In the thighs and upper arms of a small robot, the fork of the next joint is mounted behind a servo's tail. The fork has four pips on its back, 0.9 mm across and 0.5 mm high, which would hold it off the flat tail. We need a piece between the two that takes the pips and keeps fork and servo from twisting against each other by more than 1.5 degrees.

From the centre of the tail face: the face is 16 mm high and 9 mm wide, its short edges rounded to 1.1 mm, with M1.6 threads 3 mm above and below the centre. The pips are at ±2.5 mm across and ±5.475 mm up. On top and bottom the servo has pips of its own, beginning 5.1 mm forward of the tail. Its lead leaves by the flanks.

A fall puts 1 N m of bending through this place; the joint's torque is 0.12 N m. 8,000 a year.

Keeping the twist under 1.5 degrees needs a grip on the servo's body, as two screws in 1.8 mm holes would allow more. So the piece is a shallow U whose legs lie on the top and bottom of the case and leave the lead's flanks free.

The gap is 16.1 mm for a 16 mm case. Over the 9 mm width that allows 0.1/9, or 0.6 degrees; the fork's pips, 6 mm from the centre, add 0.05/6, or 0.5 degrees. The legs reach 4.5 mm past the tail face and stop 0.6 mm short of the servo's own pips.

The back is 1 mm thick, so the 0.5 mm pips sink into its 1.0 mm holes and the fork lies flat. The inner bend radius of 1 mm fits inside the case's 1.1 mm rounding. The two screws pass through and clamp fork, saddle and servo together, so the bending passes through a closed stack.

It is stamped from 5052-H32 in a progressive die.

The model, in CadQuery:

```python
"""Saddle. Straddles a servo's tail, and takes the pips of the next joint's fork, here called the yoke, in its back.
The origin lies on the servo's output axis, 13 mm forward of the tail face's centre; x points to the tail, y across and z up."""

import cadquery as cq

CLEAR = 1.8
PIP_PLAY = 0.05
SHEAR_D, SHEAR_HOLE, SHEAR_Y = 0.9, 1, 2.5  # half-sheared on the yokes
TAIL = 13
CASE_HALF = 4.5
CASE_TOP = 8
SHEET, BEND_R, PATTERN = 1, 1, 3
YOKE_W = 10
YOKE_PIPS = [(j * SHEAR_Y, k * (YOKE_W + SHEAR_D + PIP_PLAY) / 2) for j in (1, -1) for k in (1, -1)]  # across and up; so spaced that at hips and ankles they flank a second yoke, 10 mm wide, screwed on crosswise
SADDLE_HALF, SADDLE_LEG = CASE_TOP + 0.05, 5.5
CORNER_R = 1.5


def channel(back, leg, half, toward, sheet=SHEET, radius=BEND_R):
    """The section of a bent U: its back's outside at x = back, legs that run leg along toward, half its inner gap."""
    tip = back + toward * leg
    bend = back + toward * (radius + sheet)
    inside = back + toward * sheet
    outer = half + sheet
    straight = half - radius
    return (
        cq.Workplane("XZ")
        .moveTo(tip, outer)
        .lineTo(bend, outer)
        .tangentArcPoint((back, straight), relative=False)
        .lineTo(back, -straight)
        .tangentArcPoint((bend, -outer), relative=False)
        .lineTo(tip, -outer)
        .lineTo(tip, -half)
        .lineTo(bend, -half)
        .tangentArcPoint((inside, -straight), relative=False)
        .lineTo(inside, straight)
        .tangentArcPoint((bend, half), relative=False)
        .lineTo(tip, half)
        .close()
    )


profile = channel(TAIL + SHEET, SADDLE_LEG, SADDLE_HALF, -1)
saddle = profile.extrude(CASE_HALF, both=True).edges("|Z and <X").fillet(CORNER_R)

holes = (
    cq.Workplane("YZ")
    .pushPoints([(0, PATTERN), (0, -PATTERN)])
    .circle(CLEAR / 2)
    .pushPoints(YOKE_PIPS)
    .circle(SHEAR_HOLE / 2)
    .extrude(2 * TAIL)
)

result = saddle.cut(holes)
```
